Cables of a forklift's motor controller end on terminals that stand on live aluminium blocks but must be insulated from them. This body joins a terminal's two brass studs.
- Each stud has an M6 thread, a collar 12 mm across and 2.5 mm thick, and behind it a root 5.35 mm across and 7.5 mm long
- Lower stud: 12 mm of shank beyond the collar; 10 mm must enter the block
- Upper stud: the collar's face is the cable lug's seat, 24 mm above the block
- A cable or hand may pull sideways with 200 N, 34 mm above the block
- Peaks of 200 V between terminal and block
- Screwed in from above with a socket
- The block stays below 125 °C
- Room: 21.5 mm diameter; a sensor's ring lies 10.77 mm from the axis, on the block
- 7,500 a year

The body has to insulate, take a sideways pull and serve as its own spanner hexagon. Glass-filled polyester does all three, and it is pressed round both studs in one shot.

The roots end 2 mm apart inside, so no metal runs through. The lower collar sits 2 mm up in the foot, which leaves 10 mm of stud for the block. The upper collar stands 1 mm proud of the 23 mm body, so the lug bears on brass.

The lower 14 mm is a hexagon, 19 mm across flats. A pull of 200 N at 34 mm is 6.8 Nm. Tipping over a flat, 9.5 mm from the axis, puts about 720 N on the lower stud. Round that stud's collar, the plastic sees 200 N x 32 mm / 620 mm³ = 10 MPa.

Above the hexagon the body is round and 18 mm wide, so a 19 mm socket passes over it. The hexagon's corners are rounded to 2 mm. Sharp ones would reach 10.97 mm from the axis and could hit the sensor's ring.

CAD program (OpenSCAD, mm):

```openscad
// Post.

$fn = 96;
eps = 0.01;

M6 = [6, 1, 5];
DRAFT = 1;
POST_D = 18;
POST_H = 23;
POST_PROUD = 1;
POST_FLATS = 19;
POST_HEX_H = 14;
POST_HEX_R = 2;
POST_TOP_R = 1;
// moulded in
STUD_WIRE = 5.35;
STUD_COLLAR = 12;
STUD_COLLAR_T = 2.5;
STUD_ROOT = 7.5;
STUD_NECK = 1;
STUD_L = 26.5;
FOOT_STUD_L = 12;
FOOT_STUD_SUNK = 2;

// Collar face on z = 0, thread above it, root below.
module stud(length) {
    // the root's diamond knurl is drawn plain
    translate([0, 0, -STUD_COLLAR_T])
        cylinder(d = STUD_COLLAR, h = STUD_COLLAR_T);
    translate([0, 0, -STUD_COLLAR_T - STUD_ROOT])
        cylinder(d = STUD_WIRE, h = STUD_COLLAR_T + STUD_ROOT + STUD_NECK + eps);
    translate([0, 0, STUD_NECK])
        cylinder(d = M6[0], h = length - STUD_NECK);
}

// Hexagon with rounded corners, one of them on +x.
module hex(flats) {
    offset(r = POST_HEX_R)
        circle(r = (flats / 2 - POST_HEX_R) / cos(30), $fn = 6);
}

module hex_base() {
    hull() {
        linear_extrude(eps)
            hex(POST_FLATS);
        translate([0, 0, POST_HEX_H - eps])
            linear_extrude(eps)
                hex(POST_FLATS - 2 * POST_HEX_H * tan(DRAFT / 2));
    }
}

// Drafted round with a filleted top edge.
module round_top() {
    arc_z = POST_H - POST_TOP_R;
    arc_x = POST_D / 2 - (arc_z - POST_HEX_H) * tan(DRAFT) - POST_TOP_R / cos(DRAFT);
    steps = 24;
    rotate_extrude()
        polygon(concat(
            [[0, POST_HEX_H - eps], [POST_D / 2, POST_HEX_H - eps], [POST_D / 2, POST_HEX_H]],
            [for (i = [0 : steps])
                let (a = DRAFT + (90 - DRAFT) * i / steps)
                [arc_x + POST_TOP_R * cos(a), arc_z + POST_TOP_R * sin(a)]],
            [[0, POST_H]]
        ));
}

difference() {
    union() {
        hex_base();
        round_top();
    }
    translate([0, 0, POST_H + POST_PROUD])
        stud(STUD_L);
    translate([0, 0, FOOT_STUD_SUNK])
        rotate([180, 0, 0])
            stud(FOOT_STUD_L);
}
```
